Body of a 12 g radio-controlled glider that meets walls at 4.7 m/s. Millimetres; x forward from the tail, z up from the skid.
- Wing: saddle x 86–146.6 through (92, 21.1), (115, 25.7), (137, 25.4), rising 13° outward; tenon x 89–102, 4.3 wide, down to z 18.5, aerial below.
- Belly tray: 61.7 × 8.2 × 2.8, rear lower edge at (112, 2.7), nose end up 6.7°. Along and up from that edge: board 1.2–24.2, 17 high, with a tab 8.9–20.7 up to 21.1, its sockets reaching the saddle; battery socket at 26.5, 4.25 wide; cell 31.5–53.5, 5.5 wide, top 12.8; bulkhead behind a 7 mm ball at (58.6, 6.4).
- Fin seat: (3.4, 15.2) to (46.2, 19.9); the fin's tab, x 30–40, 2.8 wide, reaches down to z 15.75. Below it, at x 35, z 14.4, a bar 13.9 × 2.5 with a 1.6 peg; two prongs reach it from below, 14 apart.
- Tailplane seat: z 4.9; the tailplane has a slot x 8–20, 3.4 wide.
- At most 200 long, 1.5 g.

The body must be light and spring back after a wall, so it is moulded from polypropylene beads at 40 g/L: about 32 cm³, or 1.3 g.

The mould parts on the widest line, which rises from z 10 at the tail to 15 at the nose. Both halves lean in by 1.5° from there. Everything inside is cored straight from below or above, so no side cores are needed: the belly rooms from below, the slots for wing, sockets and bar from above.

The body is 15.8 mm wide under the wing and narrows to a slim boom. Foam does the holding where it can. The cell's room closes to 4.8 mm at the top and pinches the 5.5 mm cell; the ball's well is 0.2 mm tight. Between the tray's ends the belly stands proud, so foam takes the landing.

Under the boom a key 3.6 mm wide is 0.2 mm tight in the tailplane's slot and keeps it square.

The part in CadQuery (millimetres):

```python
"""Fuselage."""

import math
import cadquery as cq

LENGTH, HEIGHT = 180, 50
DRAFT = 1.5
GLUE = 0.05
HULL_ROWS = [
    (3, 2.2, 4.6, 15.6, 3.5, 4),
    (6, 3, 4.4, 16.2, 4, 4),
    (25, 4.4, 4.2, 18.1, 6, 5),
    (50, 5.2, 4.2, 20.8, 5, 4.5),
    (86, 6.4, 3.9, 26.3, 4.6, 5),
    (105, 7.2, 3.1, 32, 4.6, 6),
    (122, 7.8, 2.2, 34.8, 4.6, 7),
    (135, 7.9, 2.4, 34.2, 4.4, 7),
    (147, 7.9, 3.7, 32.2, 3.8, 7),
    (160, 7.6, 6.3, 28.4, 3.2, 7),
    (169, 7.1, 8.7, 24.3, 2.8, 6),
    (175, 5.8, 10.6, 20.7, 2.5, 3.2),
    (178.6, 3.8, 12.4, 17.8, 2.2, 2.3),
    (LENGTH, 0.7, 14.5, 15.5, 2, 2),
]
WAIST_TAIL, WAIST_NOSE = 10, 15  # height of the widest line, on which the mould parts
SADDLE = (86, 146.6)  # seams between fuselage and wing
NOSE_SEAM = (0.4, 0.3)  # width and depth of the seam along the nose's spine
SLOT_X, SLOT_FLOOR, SLOT_W = (89, 113.5), 15.2, 4.2  # takes the wing's tenon and the aerial
WELL_X, WELL_FLOOR, WELL_W = (117.8, 131.2), 19.5, 6.2  # through it the motors' sockets reach up to the saddle
AEROFOIL = [(80, 21.6, 3.1), (92, 24.4, 3.3), (104, 27.2, 3.7), (115, 29.6, 3.9), (126, 30.8, 3.9), (137, 29.1, 3.7), (149, 24.6, 3.3)]
DIHEDRAL = 13
TAIL_X = (4.2, 49.8)
PAD_Z = 4.9
KEY_X = (8, 20)
KEY_W = 3.6
KEY_H = 2.2
FIN_ROOT = ((3.4, 15.2), (46.2, 19.9))
CLIP_X = 35
PRONG_GAP = 14
PRONG_T = 1.4
PRONG_W = 2.3
BARB = 0.8
KEEPER_Z = 14.4
KEEPER_W = 2.5
PEG_D, PEG_L = 1.6, 2  # under the keeper: centres it between the prongs, and lets it in only with its lead-ins down
BAY_AT, BAY_TILT = (112, 0, 2.7), 6.7  # both ends are flush with the belly; between them the foam stands proud and takes the landing
FRAME_L = 61.7
FRAME_W = 8.2
FRAME_H = 2.8
WALL = 1
OPENING = (14.8, 55.2)
TONGUE_L = 2.2
CELL = (22, 5.5, 11)
CELL_U = 31.5
CELL_W = 1.8
CELL_GRIP = 0.7
BALL_D = 7
BALL_AT = (58.6, 6.4)
BALL_GRIP = 0.2
BULKHEAD_U, BULKHEAD_W, GUSSET_U = (53.8, 55.05), (2.6, 12.8), 57.6  # covers the cell's whole end; two gussets brace it beside the nose weight
BOARD_U = (1.2, 24.2)
BOARD_TOP = 17
SOCKET_AT = (26.5, 1.85)
SOCKET_BODY = (3.4, 4.25, 9.5)
SOCKET_GRIP = 0.15
INNER_W = FRAME_W - 2 * WALL
BAY = cq.Location(BAY_AT, (0, 1, 0), -BAY_TILT)
BALL = BAY * cq.Location((BALL_AT[0], 0, BALL_AT[1]))


def tan(degrees):
    return math.tan(math.radians(degrees))


def waist(x):
    return WAIST_TAIL + (WAIST_NOSE - WAIST_TAIL) * x / LENGTH


def section(x, half, z0, z1, above, below, mid):
    """Outline across x, widest at mid, from which both halves lean in by the draft. Fullness 2 is an ellipse, 6 nearly square."""
    edges, spans = [], 18
    for high, power in ((z1 - mid, above), (z0 - mid, below)):
        lean = min(tan(DRAFT) * abs(high), 0.6 * half)
        turns = [k * math.pi / 400 for k in range(401)]
        rise = [abs(math.sin(t)) ** (2 / power) if 0 < k < 400 else 0 for k, t in enumerate(turns)]
        fine = [cq.Vector(x, (half - lean * r) * math.copysign(abs(math.cos(t)) ** (2 / power), math.cos(t)), mid + high * r) for t, r in zip(turns, rise)]
        run = [0]
        for a, b in zip(fine, fine[1:]):
            run.append(run[-1] + (b - a).Length)
        points, i = [fine[0]], 0
        for k in range(1, spans):
            s = run[-1] * k / spans
            while run[i + 1] <= s:
                i += 1
            points.append(fine[i] + (fine[i + 1] - fine[i]) * ((s - run[i]) / (run[i + 1] - run[i])))
        points.append(fine[-1])
        ways = [cq.Vector(0, -lean, way * high).normalized() * (run[-1] / spans) for way in (1, -1)]
        edges.append(cq.Edge.makeSpline(points, tangents=ways, parameters=list(range(spans + 1)), scale=False))
    return cq.Wire.assembleEdges(edges)


def faired(rows, count):
    """More rows, closer toward the front, on curves that pass through the given ones and never overshoot them."""
    steps = [math.hypot(b[0] - a[0], max(abs(v - u) for u, v in zip(a[1:4], b[1:4]))) for a, b in zip(rows, rows[1:])]
    rates = [[(v - u) / h for u, v in zip(a, b)] for a, b, h in zip(rows, rows[1:], steps)]
    slopes = [rates[0], *([2 * p * q / (p + q) if p * q > 0 else 0 for p, q in zip(a, b)] for a, b in zip(rates, rates[1:])), rates[-1]]
    out = []
    for i in range(count):
        s, k = sum(steps) * math.sin(1.4 * i / (count - 1)) / math.sin(1.4), 0
        while k < len(steps) - 1 and s > steps[k]:
            s, k = s - steps[k], k + 1
        t, h = s / steps[k], steps[k]
        out.append([(1 + 2 * t) * (1 - t) ** 2 * a + t * (1 - t) ** 2 * h * p + t * t * (3 - 2 * t) * b + t * t * (t - 1) * h * q
                    for a, b, p, q in zip(rows[k], rows[k + 1], slopes[k], slopes[k + 1])])
    return out


def hull():
    """The body from tail to nose, which fuselage and wing share."""
    return cq.Workplane(obj=cq.Solid.makeLoft([section(*row, waist(row[0])) for row in faired(HULL_ROWS, 40)]))


def skin_line(depth):
    """The aerofoil's top (depth 0), middle (0.5) or underside (1), as (x, z)."""
    return [(x, top - depth * t) for x, top, t in AEROFOIL]


def wing_side(depth, to=70, reach=14):
    """All between a surface of both wing panels and the height `to` on the centre plane."""
    line = skin_line(depth)
    outline = (
        cq.Workplane("XZ")
        .moveTo(*line[0])
        .spline(line[1:], includeCurrent=True)
        .lineTo(line[-1][0], to)
        .lineTo(line[0][0], to)
        .close()
    )
    face = cq.Face.makeFromWires(outline.val())
    panel = cq.Solid.extrudeLinear(face, cq.Vector(0, reach, reach * tan(DIHEDRAL)))
    return cq.Workplane(obj=panel).mirror("XZ", union=True)


def between_seams(lean):
    """The wing's share of the body's length. lean: degrees by which its ends open upward."""
    low, high = 19, 40
    spread = (high - low) * tan(lean)
    return (
        cq.Workplane("XZ")
        .polyline([(SADDLE[0], low), (SADDLE[1], low), (SADDLE[1] + spread, high), (SADDLE[0] - spread, high)])
        .close()
        .extrude(12, both=True)
    )


def drafted(x, width, z, height, radius=0.8):
    """A slot or tenon from x[0] to x[1], of that width at z, opening by the draft over height (downward if negative)."""
    outline = cq.Sketch().rect(x[1] - x[0], width).vertices().fillet(radius).reset()
    part = cq.Workplane("XY").placeSketch(outline).extrude(abs(height), taper=-DRAFT)
    if height < 0:
        part = part.rotate((0, 0, 0), (1, 0, 0), 180)
    return part.translate((sum(x) / 2, 0, z))


def bay_outline(length, width, rear, front):
    """A rectangle about its middle, with one radius at its rear corners and another at its front ones."""
    return (
        cq.Sketch()
        .rect(length, width)
        .vertices("<X")
        .fillet(rear)
        .reset()
        .vertices(">X")
        .fillet(front)
        .reset()
    )


def well(mouth, ceiling, front=0.6):
    """A pocket in the bay's frame between two outlines (u from, u to, width, w)."""
    outlines = [
        bay_outline(u1 - u0, width, 0.6, front).moved(cq.Location(cq.Vector((u0 + u1) / 2, 0, w)))
        for u0, u1, width, w in (mouth, ceiling)
    ]
    part = cq.Workplane("XY").placeSketch(*outlines).loft(ruled=True)
    return cq.Workplane(obj=part.val().moved(BAY))


def ball_well():
    r, deep = (BALL_D - BALL_GRIP) / 2, BALL_D
    return (
        cq.Workplane("XZ")
        .moveTo(0, -deep)
        .lineTo(0, r)
        .radiusArc((r, 0), r + 0.1)
        .lineTo(r + deep * tan(DRAFT), -deep)
        .close()
        .revolve(360, (0, 0, 0), (0, 1, 0))
        .translate(BALL.toTuple()[0])
    )


def belly_cores():
    """What the lower mould half cores out: the frame's seat, the rooms of board, socket, leads, cell, bulkhead and nose weight, and the prongs' slots."""
    lean, below = tan(BAY_TILT + DRAFT), -6
    seat = well((-GLUE - lean * (FRAME_H - below), FRAME_L + GLUE, FRAME_W + 0.45, below), (-GLUE, FRAME_L + GLUE, FRAME_W + GLUE, FRAME_H), FRAME_W / 2 - 0.2)
    top = BOARD_TOP + GLUE  # the board's shoulders bear on this ceiling
    board_room = well((0.4, BOARD_U[1] + 0.4, INNER_W + 0.9, 1), (0.4 + lean * (top - 1), BOARD_U[1] + 0.3, INNER_W + 0.3, top))
    rear, grip, neck = BOARD_U[1] - 3, SOCKET_BODY[1] - SOCKET_GRIP, SOCKET_AT[1] + SOCKET_BODY[2] / 2  # a funnel, and above it walls that pinch the socket
    socket_room = [well((rear, CELL_U + 1, INNER_W + 0.1, 1), (rear + 1, CELL_U, grip, neck)), well((rear, CELL_U, grip + 0.1, 1), (rear + 1, CELL_U - 3.5, grip - 0.3, top))]
    lead_room = well((rear + 3, CELL_U + 1, grip + 0.05, 1), (rear + 5, CELL_U + 0.5, grip - 0.3, CELL_W + CELL[2] - 2))
    top, rear = CELL_W + CELL[2] + 0.3, CELL_U - 0.4
    cell_room = well((rear - lean * (top - 1), OPENING[1] + TONGUE_L, INNER_W + 0.1, 1), (rear, BULKHEAD_U[0] + 0.7, CELL[1] - CELL_GRIP, top))
    (u0, u1), top = BULKHEAD_U, BULKHEAD_W[1] + 0.1
    bulkhead_room = well((u0 - 0.2 - lean * (top - 1), GUSSET_U + 0.7, FRAME_W + 0.1, 1), (u0 - 0.2, u1 + 0.1, FRAME_W - 0.3, top))
    prongs = [drafted(x, PRONG_W + 0.1, KEEPER_Z + 0.01, -KEEPER_Z, 0.2) for x in prong_slots(BARB + 0.1)]
    return [seat, board_room, *socket_room, lead_room, cell_room, bulkhead_room, ball_well(), *prongs]


def spine_cores():
    """What the upper mould half cores out: the wing's slot, the well of the motors' sockets, the pocket for keeper, barbs and the fin's tab, and the peg's hole."""
    rear, front = prong_slots(BARB + 0.2)
    return [drafted(SLOT_X, SLOT_W, SLOT_FLOOR, 20), drafted(WELL_X, WELL_W, WELL_FLOOR, 15), drafted((rear[0], front[1]), KEEPER_W + GLUE, KEEPER_Z, 10, 0.2),
            keeper_peg(PEG_D + GLUE, PEG_L + 0.3).translate((CLIP_X, 0, KEEPER_Z))]


def keeper_peg(d, length):
    """The peg or its hole, hanging from z = 0."""
    return cq.Workplane(obj=cq.Solid.makeCone(d / 2, d / 2 - length * tan(DRAFT), length, cq.Vector(0, 0, 0), cq.Vector(0, 0, -1)))


def prong_slots(spread):
    """From and to along x. The barbs pass freely, and the prongs have room to spread."""
    inner, outer = PRONG_GAP / 2 - BARB - 0.05, PRONG_GAP / 2 + PRONG_T + spread
    return [(CLIP_X - outer, CLIP_X - inner), (CLIP_X + inner, CLIP_X + outer)]


def make_fuselage():
    (x0, z0), (x1, z1) = FIN_ROOT
    part = hull().cut(between_seams(1).intersect(wing_side(1)))

    # flats for fin and tailplane
    fin_flat = [(0, z0 - x0 * (z1 - z0) / (x1 - x0)), (x1 + 0.2, z1), (x1 + 3, z1 + 3), (0, z1 + 3)]
    tail_flat = [(0, 0), (TAIL_X[1] + 5, 0), (TAIL_X[1] + 0.2, PAD_Z), (0, PAD_Z)]
    for flat in (fin_flat, tail_flat):
        part = part.cut(cq.Workplane("XZ").polyline(flat).close().extrude(8, both=True))
    part = part.union(drafted(KEY_X, KEY_W, PAD_Z - KEY_H, KEY_H + 0.5))

    # the nose's seam
    spine = [(x, top - NOSE_SEAM[1]) for x, _, _, top, *_ in faired(HULL_ROWS, 40) if SADDLE[1] - 8 < x < LENGTH - 1]
    seam = (
        cq.Workplane("XZ")
        .moveTo(*spine[0])
        .spline(spine[1:], includeCurrent=True)
        .lineTo(LENGTH, spine[-1][1])
        .lineTo(LENGTH, HEIGHT)
        .lineTo(spine[0][0], HEIGHT)
        .close()
        .extrude(NOSE_SEAM[0] / 2, both=True)
    )
    part = part.cut(seam)

    for core in belly_cores() + spine_cores():
        part = part.cut(core)
    return part


result = make_fuselage()
```
